An aluminium piston disc, 24.2 mm in diameter, must never rub on the stainless tube it slides in. This part runs between them.

- Tube bore: 25 to 25.05 mm, finely finished.
- Seat in the disc: a groove 22.4 mm at the root and 3.2 mm wide, with a full 24.2 mm flange on both sides. The disc is one piece, so the part has to pass over a flange.
- Side load 18 N, at up to 0.8 m/s over 50 mm.
- It does not seal; air may pass it.
- Greased once at assembly, -10 to 60 °C.
- Yearly need: 10,000.

Acetal slides well on steel with little grease and is springy enough to snap over the flange, so the part is an injection-moulded split ring. The gate is opposite the split and off the running face.

It is 24.8 mm outside, which leaves 0.1 mm to the tube all round. When the ring touches, the disc is still 0.3 mm away. The bore, 22.4, matches the groove's root, and the 3 mm width leaves 0.2 mm of side play. The load spread over the ring's width is 18 / (24.8 x 3) = 0.24 MPa.

The wall is an even 1.2 mm. Opening the ring by 1.8 mm to pass the flange bends it by well under 1%.

The split is 1.5 mm wide. From 20 to 60 °C the ring grows by about 0.33 mm round its circumference, so the split never closes and the ring cannot jam in the tube.

CAD program (CadQuery, mm):

```python
"""Wear ring."""

import cadquery as cq

BORE = 25
WEAR_D = BORE - 0.2
WEAR_GROOVE_D = 22.4
WEAR_W = 3
WEAR_GAP = 1.5


def flat_ring(d, bore, thickness):
    return cq.Workplane("XY").circle(d / 2).circle(bore / 2).extrude(thickness)


gap = (
    cq.Workplane("XY")
    .center(0, WEAR_D / 2)
    .rect(WEAR_GAP, WEAR_D / 2)
    .extrude(WEAR_W)
)

result = flat_ring(WEAR_D, WEAR_GROOVE_D, WEAR_W).cut(gap)
```
